- Keeps ten crossed rollers in order between two guide races.
- Rollers: 6 mm diameter, 5.8 mm long, 0.2 mm chamfers. Each is tilted 45°, opposite to its neighbours.
- Races: flanks 12 mm high and 1.8 mm apart, each with a 90° V groove 3.34 mm deep.
- The shorter race is 84 mm long. The row starts at its middle and travels 5 mm toward one end, where a plate closes the groove.
- The rollers carry all the load; the spacer carries none.
- Rollers must stay in place while the row is handled and greased.
- Speed up to 250 mm/s, -10 to 60 °C, lithium grease.
- 6,000 a year.

I start from the gap. A strip 1.5 mm thick floats 0.15 mm clear of each race, so it never carries load. Acetal slides well, tolerates grease and is springy enough for snap fits.

Ten windows of 6.2 x 8.2 mm at 7.2 mm pitch leave 1 mm ribs between rollers. The strip is 73 mm long and ends 0.5 mm inside the race at full travel. One more roller would not fit.

The ribs widen into the V grooves, about 0.3 mm clear of the flanks. They part the rollers, and the end rib meets the plate if the row creeps. The rollers themselves keep the strip at the right height: their rims have 0.07 mm of play at the top and bottom of each window.

A tilted roller measures 8.06 mm across its rims. Four small lips in each window stand 7.6 mm apart, so the roller snaps in and stays at its tilt. The lips are staggered, two on each face, which lets a simple two-part mould open straight. Round the outside it parts in the strip's middle plane. In the windows it must not: there the core of each half reaches past that plane, up to the undersides of the lips on the opposite face, which would otherwise be undercut by 0.3 mm.

The part in CadQuery (millimetres):

```python
"""Roller spacer. A strip with a window for each roller, whose lips keep it captive at its tilt; the ribs between them reach into the V grooves."""

import cadquery as cq

LEAD = 0.5  # radius of the strip's corners
ROLLER_PITCH = 7.2
ROLLERS = 10
SPACER_T = 1.5
SPACER_H = 9.8
WINDOW_W, WINDOW_H = 6.2, 8.2
RIB_T, RIB_REACH, RIB_TIP = ROLLER_PITCH - WINDOW_W, 3.8, 3
SPACER_L = ROLLERS * ROLLER_PITCH + RIB_T
LIP_L, LIP_H, LIP_LAND, LIP_GAP = 1.5, 0.3, 0.2, 0.2  # a roller, 8.06 across its rims, snaps in between lips that stand 7.6 apart


def mirrored(half):
    return half + [(-y, z) for y, z in reversed(half)]


def lip_places():
    """Four lips a window, two on each face, staggered so that the mould opens straight."""
    turns = ((0, 0, 0), (0, 0, 180), (0, 180, 0), (180, 0, 0))
    return [cq.Location(((k - (ROLLERS - 1) / 2) * ROLLER_PITCH, 0, 0), turn) for k in range(ROLLERS) for turn in turns]


face, sill = SPACER_T / 2, WINDOW_H / 2
rib = mirrored([(RIB_REACH - RIB_TIP, -RIB_TIP), (RIB_REACH - face, -face), (RIB_REACH - face, face), (RIB_REACH - RIB_TIP, RIB_TIP)])
lip = [(sill, face), (sill - LIP_H, face), (sill - LIP_H, face - LIP_LAND), (sill, face - LIP_LAND - LIP_H)]

strip = (
    cq.Workplane("XY")
    .box(SPACER_L, SPACER_H, SPACER_T)
    .edges("|Z")
    .fillet(LEAD)
    .rarray(ROLLER_PITCH, 1, ROLLERS, 1)
    .rect(WINDOW_W, WINDOW_H)
    .cutThruAll()
)

rib_body = cq.Workplane("YZ").polyline(rib).close().extrude(RIB_T / 2, both=True).val()
ribs = cq.Workplane("XY").rarray(ROLLER_PITCH, 1, ROLLERS + 1, 1).eachpoint(lambda place: rib_body.moved(place))

lip_body = cq.Workplane("YZ").workplane(offset=LIP_GAP / 2).polyline(lip).close().extrude(LIP_L).val()
lips = cq.Workplane("XY").pushPoints(lip_places()).eachpoint(lambda place: lip_body.moved(place))

result = strip.union(ribs).union(lips)
```
